Needed: the outer ring of the support that carries a pump's upper bearing in its inlet. 1,500 a year, in high vacuum, next to a flange baked at 100 °C.

Zero is its underside, resting on the top stator's rim (109 mm outside).
- Spacer below: register 110.8 mm in diameter, from −1.8 to −0.1 mm.
- Aluminium housing: bore 113 mm up to 5.2 mm, narrowing to 110 mm at 9.2 mm. Its shoulder, open to 99 mm, stops the ring at 32.2 mm. The 110 mm bore centres the bearing.
- Rotor blades: 104 mm across the tips, up to 14.2 mm.
- Three arms, 120° apart, axes at 25.2 mm. They are pressed in from outside. Each has an 8 mm shank and an 8.525 mm head between radius 49.5 and 54.5 mm.

The stack is clamped through this ring with 1.3 kN. The arms add 68 N downward.

The ring does three jobs at three heights, and its section follows them.

At the foot, a skirt of 111 mm bore drops 1.5 mm over the spacer's register and keeps ring and stack in line. The foot is 112.9 mm across and only 4 mm high, so it ends below the point where the housing narrows.

Round the blades the bore is 106 mm, 1 mm clear of the tips. It stays so up to 16.2 mm, 2 mm above the row.

Higher up, the bore narrows to the 99 mm of the housing's opening. This gives a band 5.5 mm thick and 14 mm high, which grips the arm heads over 5 mm in three 8.5 mm holes. The 8 mm shanks pass these holes freely. The outside, 109.97 mm, slides in the housing's bore and centres the bearing.

It is turned from 6061 tube, cross-drilled, and reamed to 8.5 H6. The arm heads are only 0.025 mm larger than their holes, and a drill alone can cut oversize by more than that. The housing is aluminium too, so the fit stays the same during a bake.

The model, in build123d:

```python
"""Spider ring."""

from collections import namedtuple
from itertools import accumulate
from build123d import *

EDGE, FINE_EDGE = 0.5, 0.3
PLAY = 0.03
MOTOR_H = 50
FOOT_H = 11
DAMPER_SEAT = 27.5
DAMPER_TOP = 37.5
BASE_H = 35
INLET_D = 99
SPIDER_D = 110
STACK_TOP = 103
Stage = namedtuple("Stage", "pitch row root hub blades angle thick vanes vane_angle")
LOWER = Stage(7.5, 3, 76, 40, 30, 20, 0.8, 36, 20)
MIDDLE = Stage(10, 4.5, 66, 40, 26, 25, 0.9, 32, 25)
UPPER = Stage(15.5, 8, 56, 46, 18, 35, 1, 24, 29)
STAGES = [LOWER] * 2 + [MIDDLE] * 3 + [UPPER] * 2
STATOR_T = 0.5
STATOR_GAP = 0.8
SPACER_D = 112.9
SPACER_BORE = 106
SKIRT_BORE = 111
SKIRT_H = 1.5
DRAG_HUB_H = 11
BALL_BEARING = (8, 22, 7)
SEAT_Z = 47
HEAD_LEDGE = 18.5
SHIM_T = 0.5
SPRING_H = 2.8
MAGNET_OFFSET = 0.2  # the rotor's magnets stand higher and pull on the ball bearing: 38 N cold, 68 N at 90 C
MAGNET_NUT_H = 4
ARM_HEAD = 8.5
ARM_Z = 31
SPIDER_BAND, SPIDER_FOOT = 14, 4
Z_MOTOR = FOOT_H
Z_BASE = Z_MOTOR + MOTOR_H
Z_HOUSING = Z_BASE + BASE_H
Z_BEARING = Z_MOTOR + (DAMPER_SEAT + DAMPER_TOP - BALL_BEARING[2]) / 2
Z_SHAFT = Z_BEARING + BALL_BEARING[2]
Z_DRAG_HUB = Z_SHAFT + SEAT_Z
Z_DISCS = list(accumulate((s.pitch for s in STAGES), initial=Z_DRAG_HUB + DRAG_HUB_H))
Z_STATORS = [z + STATOR_GAP for z in Z_DISCS[1:-1]]
Z_SPACERS = [z + STATOR_T for z in Z_STATORS]
Z_HEAD = Z_DISCS[STAGES.index(UPPER)]
Z_INNER = Z_HEAD + HEAD_LEDGE - MAGNET_OFFSET
Z_HUB = Z_INNER - SHIM_T - SPRING_H - MAGNET_NUT_H
SPIDER_H, SPIDER_ARM_Z = Z_HOUSING + STACK_TOP - Z_SPACERS[-1], Z_HUB + ARM_Z - Z_SPACERS[-1]


def side(angle, r, z):
    """A place on the side of the pump, its z axis pointing outward and its y axis up."""
    return Rot(0, 0, angle) * Location(Plane((r, 0, z), x_dir=(0, 1, 0), z_dir=(1, 0, 0)))


THIRDS = (0, 120, 240)


def section(*corners):
    """Half section of a turned piece. A corner is (diameter, z) or (diameter, z, chamfer)."""
    with BuildSketch(Plane.XZ) as half:
        Polygon(*[(d / 2, z) for d, z, *_ in corners], align=None)
        for d, z, size in (c for c in corners if len(c) == 3):
            chamfer(half.vertices().sort_by_distance((d / 2, z))[0], size)
    return half.sketch


SKIRT = [(SPACER_BORE, 0), (SKIRT_BORE, 0), (SKIRT_BORE, -SKIRT_H, FINE_EDGE), (SPACER_D, -SKIRT_H, FINE_EDGE)]

band = SPIDER_H - SPIDER_BAND
with BuildPart() as p:
    revolve(section(*SKIRT, (SPACER_D, SPIDER_FOOT, EDGE), (SPIDER_D - PLAY, SPIDER_FOOT), (SPIDER_D - PLAY, SPIDER_H, 1),
                    (INLET_D, SPIDER_H), (INLET_D, band), (SPACER_BORE, band - 2)))
    with Locations(*[side(a, SPIDER_D / 2, SPIDER_ARM_Z) for a in THIRDS]):
        Hole(ARM_HEAD / 2, SPIDER_D - INLET_D)

result = p.part
```
